Straps on a drone frame need something to loop round. This part bridges two round spacers, 6 mm across and 3 mm high, on M3 button-head screws 32 mm apart; the heads are 5.7 mm across. Webbing 20 to 25 mm wide passes under it between the spacers and pulls away from the frame with up to 100 N.

The same part is used above and below the frame. The lower ones are also its skids, standing on their screw heads on grass and gravel. Neighbouring slots and screw heads leave a space 48 mm long and 9.5 mm wide, centred on the two screws. Each frame takes eight, so 6,400 a year. Straps are hired out with the drone and must not be cut.

This is a small beam loaded in the middle. A 100 N pull through a 20 mm strap, on supports 32 mm apart, bends it with 0.55 N m. At 8 mm wide and 2.5 mm thick that is 66 MPa, small for carbon-epoxy plate good for 600 MPa.

The 8 mm width gives the 5.7 mm heads and the 6 mm spacers a full seat, and stays inside the 9.5 mm allowed. The length is 41 mm, which leaves 4.5 mm from each hole's centre to the end.

It is drilled and routed from flat sheet. The holes are 3.2 mm. The corners are rounded to 3 mm, and both faces are chamfered 0.3 mm all round, because a raw carbon edge would saw through the webbing. The bar is symmetrical, so it fits either way round and either way up.

The part in CadQuery (millimetres):

```python
"""Strap bar."""

import cadquery as cq

PLATE_T = 2.5  # thickness of the sheet, and so of the bar
EDGE = 0.3  # chamfer round the bar's two faces, and lead-in of holes
SCREW_HOLE = 3.2
BAR_L, BAR_W, BAR_R, BAR_PITCH = 41, 8, 3, 32


def bar_ends(bars):
    return [(x, y + way * BAR_PITCH / 2) for x, y in bars for way in (-1, 1)]


BAR_HOLES = bar_ends([(0, 0)])

bar = (
    cq.Workplane("XY")
    .box(BAR_W, BAR_L, PLATE_T, centered=(True, True, False))
    .edges("|Z")
    .fillet(BAR_R)
    .faces(">Z")
    .workplane(origin=(0, 0, PLATE_T))
    .pushPoints(BAR_HOLES)
    .hole(SCREW_HOLE)
    .faces("|Z")
    .edges()
    .chamfer(EDGE)
)

result = bar
```
